Three pins a year are needed for the weight release of an underwater vehicle. The pin passes through a hanger's eye and holds up a safety weight; an actuator pulls it out to let the weight fall.

Measure along the pin from the hanger's centre. The hanger is stainless steel, 14 mm thick, with an eye of 12.5 mm. It sits in a 15 mm slot in an acetal block that reaches 40 mm to either side and has a 12 mm bore, which closes by up to 0.06 mm in cold, deep water. The actuator's rod is 18 mm in diameter. Its end face lies at +44 mm and has an M8 thread 16 mm deep. It pulls 42 mm with 600 N, 900 N at peak.

The load across the pin is 600 N in water and 1.2 kN while the vehicle is hoisted. The pin must slide freely after months in the sea, and find the eye again when it is pushed home.

Phosphor bronze suits a pin that has to slide in a stainless eye after months of sea water, because the two do not gall. The pin is turned from bright bar and ground to 11.8 mm, which keeps 0.14 mm of play when the bore has closed by 0.06.

It reaches 26 mm past the hanger's centre, so 16.5 mm of full diameter bears in the far side of the block. After the 42 mm stroke its nose stands at +16 mm, 9 mm clear of the hanger and still guided. A 2 mm chamfer on the nose finds the eye on the way back.

Strength is ample: 1,200 N over two sections of 109 mm² is 5.5 MPa in shear. With friction of 0.25 on eye and block, the pull is 2 × 0.25 × 600 = 300 N, half of what the actuator gives. The M8 stud is 14 mm long, with a relief so that the shoulder seats on the rod.

The model, in build123d:

```python
"""Release pin."""

from build123d import *

UNF = 15.875
PIN_D = 12
PIN_Y, PIN_THREAD_L = (-26, 44), 14
PIN_PLAY = 0.2
PITCH = {4: 0.7, 5: 0.8, 6: 1, 8: 1.25, 10: 1.5, 12: 1.75, UNF: 1.411, 16: 2}


def turned(*outline, mode=Mode.ADD):
    """Revolves an outline of (radius, z) in the part that is being built."""
    revolve(Face(Wire.make_polygon([(r, 0, z) for r, z in outline])), Axis.Z, mode=mode)


def stud(d, shoulder, way, length):
    """The outline of a turned thread from its end to its shoulder, with chamfer and relief."""
    r, root, relief = d / 2, d / 2 - 0.75 * PITCH[d], 2.5 * PITCH[d]
    return [(p, shoulder + way * z) for p, z in [(0, length), (root, length), (r, length - r + root), (r, relief), (root, relief), (root, 0)]]


r = (PIN_D - PIN_PLAY) / 2
with BuildPart() as pin:
    turned(*stud(8, PIN_Y[1], 1, PIN_THREAD_L), (r, PIN_Y[1]), (r, PIN_Y[0] + 2), (r - 2, PIN_Y[0]), (0, PIN_Y[0]))

result = pin.part
```
